- Joins a milling spindle's bracket to the adapter on a robot's flange.
- Datum: the adapter's axis, in its end face; x toward the cutter.
- Adapter: 190 mm across with an 84 mm bore for the spindle's leads. Six M10 taps on 150 mm, the first at 30°. Two 8 mm dowels at (±56, 0): the one at x = 56 round, the other flat-sided.
- Bracket foot: 190 × 202 mm, 20 thick, centred on x = 35. Four M10 screws at x = −40 and 110, y = ±88. Two 8 mm dowels at (35, ±88): the one at y = −88 round, the other flat-sided.
- A clamp for the spindle's 25 mm conduit, with two M6 33 mm apart, must sit on the side away from the cutter, well clear of the adapter.
- Cutting force: up to 400 N, 355 mm from the axis.
- The spindle must return to its place after removal.
- Chips and coolant. 1,500 a year.

Loads are modest: 400 N × 0.355 m = 142 Nm. Position and flatness count for more, so the plate is milled from 6061 tooling plate.

It is 30 mm thick. The M10 threads for the bracket run right through, which gives the screws more than two diameters of aluminium. The six screws to the adapter have heads sunk 11 mm, below the bracket's foot, with 19 mm of metal left under them.

Each joint has its own pair of reamed 8 mm holes, so the spindle comes back to the same place. The round dowel of each pair locates, and the flat-sided one only stops the turn, so a small error in their spacing doesn't jam the joint. The pair for the adapter goes right through; the bracket's pair is blind.

An 84 mm hole continues the adapter's bore for the leads. The outline is 330 × 210 mm with 45 mm corners. Its length puts the rear edge 165 mm behind the axis, and the conduit's clamp is screwed into that edge. All outer edges are broken by 0.5 mm.

The part in build123d (millimetres):

```python
"""Tool plate."""

import math
from typing import NamedTuple
from build123d import *

FRONT = (1, 0, 0)
BACK = (-1, 0, 0)
LEFT = (0, 1, 0)
UP = (0, 0, 1)
PITCH = {3: 0.5, 4: 0.7, 5: 0.8, 6: 1, 8: 1.25, 10: 1.5, 12: 1.75, 16: 2, 20: 2.5, 24: 3}  # ISO 261 coarse
EDGE_BREAK = 0.5  # on cut edges that a hand meets


def facing(way, x=0, y=0, z=0, turn=0):
    """The plane through a point that looks the given way, turned about its normal."""
    across = Vector(LEFT if way[0] else FRONT).rotate(Axis((0, 0, 0), way), turn)
    return Plane((x, y, z), across, way)


def polar(radius, angle):
    return radius * math.cos(math.radians(angle)), radius * math.sin(math.radians(angle))


def bolt_circle(d, count, start=0):
    return [polar(d / 2, start + 360 * k / count) for k in range(count)]


def corners(width, height, x=0, y=0):
    return [(x + i * width / 2, y + j * height / 2) for i, j in ((1, 1), (-1, 1), (-1, -1), (1, -1))]


class Holes(NamedTuple):
    """A pattern of equal holes. kind: drill, tap, ream or flat (a spot face); counterbore: diameter, depth; pitch: of a fine thread."""
    face: Plane
    spots: list
    d: float
    depth: float
    kind: str = "drill"
    counterbore: tuple = (0, 0)
    pitch: float = 0


DOWEL = (8, 24)
FLANGE_PCD = 160
FLANGE_TAPS = Holes(facing(UP), bolt_circle(FLANGE_PCD, 6), 10, 18, "tap")
ADAPTER_L = 172
ADAPTER_BORE = 84
ADAPTER_HOLES = Holes(facing(UP, z=ADAPTER_L), FLANGE_TAPS.spots, 11, ADAPTER_L + 1, counterbore=(18, 127))
ADAPTER_TAPS = Holes(ADAPTER_HOLES.face, bolt_circle(150, 6, 30), 10, 23, "tap")
TOOL_PLATE, TOOL_PLATE_T = (330, 210), 30
TOOL_PLATE_HOLES = Holes(facing(UP, z=TOOL_PLATE_T), ADAPTER_TAPS.spots, 11, TOOL_PLATE_T + 1, counterbore=(18, 11))
TOOL_PLATE_TAPS = Holes(TOOL_PLATE_HOLES.face, corners(150, 176, 35), 10, TOOL_PLATE_T + 4, "tap")
PLATE_DOWELS = Holes(ADAPTER_HOLES.face, bolt_circle(112, 2), DOWEL[0], DOWEL[1] / 2, "ream")
PLATE_DOWEL_HOLES = Holes(TOOL_PLATE_HOLES.face, PLATE_DOWELS.spots, DOWEL[0], TOOL_PLATE_T + 1, "ream")
BRACKET_DOWELS = Holes(TOOL_PLATE_HOLES.face, [(35, -88), (35, 88)], DOWEL[0], DOWEL[1] / 2, "ream")
LEAD_CLAMP_SCREWS = [(0, -16.5), (0, 16.5)]
LEAD_CLAMP_TAPS = [Holes(face, LEAD_CLAMP_SCREWS, 6, 17, "tap") for face in (facing(UP, -60, -146, 148, turn=-25), facing(BACK, -TOOL_PLATE[0] / 2, -35, TOOL_PLATE_T / 2, turn=-90))]


def outline(points):
    """A face through corners (u, v) or (u, v, radius)."""
    face = Face(Wire.make_polygon([p[:2] for p in points]))
    for u, v, radius in (p for p in points if len(p) > 2):
        face = face.fillet_2d(radius, [face.vertices().sort_by_distance((u, v, 0))[0]])
    return face if face.normal_at().Z > 0 else -face


def turned(profile, at=Plane.XY):
    """A profile of (radius, height) revolved about the normal of a plane."""
    return at * Solid.revolve(Plane.XZ * outline(profile), 360, Axis.Z)


def pilot(holes):
    """Diameter and depth of the drill that goes first."""
    if holes.kind == "tap":
        pitch = holes.pitch or PITCH[holes.d]
        return round(holes.d - pitch, 1), holes.depth + 2 * pitch
    if holes.kind == "ream":
        return holes.d - (0.5 if holes.d > 13 else 0.2), holes.depth + 1
    return holes.d, holes.depth


def drilled(*patterns):
    """The metal that patterns of holes take away."""
    cutters = []
    for holes in patterns:
        steps = [step for step in dict.fromkeys([holes.counterbore, (holes.d, holes.depth), pilot(holes)]) if step[0]]
        profile, top = [(0, 1)], 1
        for d, depth in steps:
            profile += [(d / 2, top), (d / 2, -depth)]
            top = -depth
        hole = turned([*profile, (0, top - 0.3 * steps[-1][0])])
        cutters += [holes.face.location * Pos(spot) * hole for spot in holes.spots]
    return cutters


def tool_plate_sketch():
    with BuildSketch() as plate:
        RectangleRounded(*TOOL_PLATE, 45)
        Circle(ADAPTER_BORE / 2, mode=Mode.SUBTRACT)
    return plate.sketch


with BuildPart() as plate:
    extrude(tool_plate_sketch(), TOOL_PLATE_T)
    chamfer(plate.edges().filter_by(Plane.XY), EDGE_BREAK)
    add(drilled(TOOL_PLATE_HOLES, TOOL_PLATE_TAPS, PLATE_DOWEL_HOLES, BRACKET_DOWELS, LEAD_CLAMP_TAPS[1]), mode=Mode.SUBTRACT)

result = plate.part
```
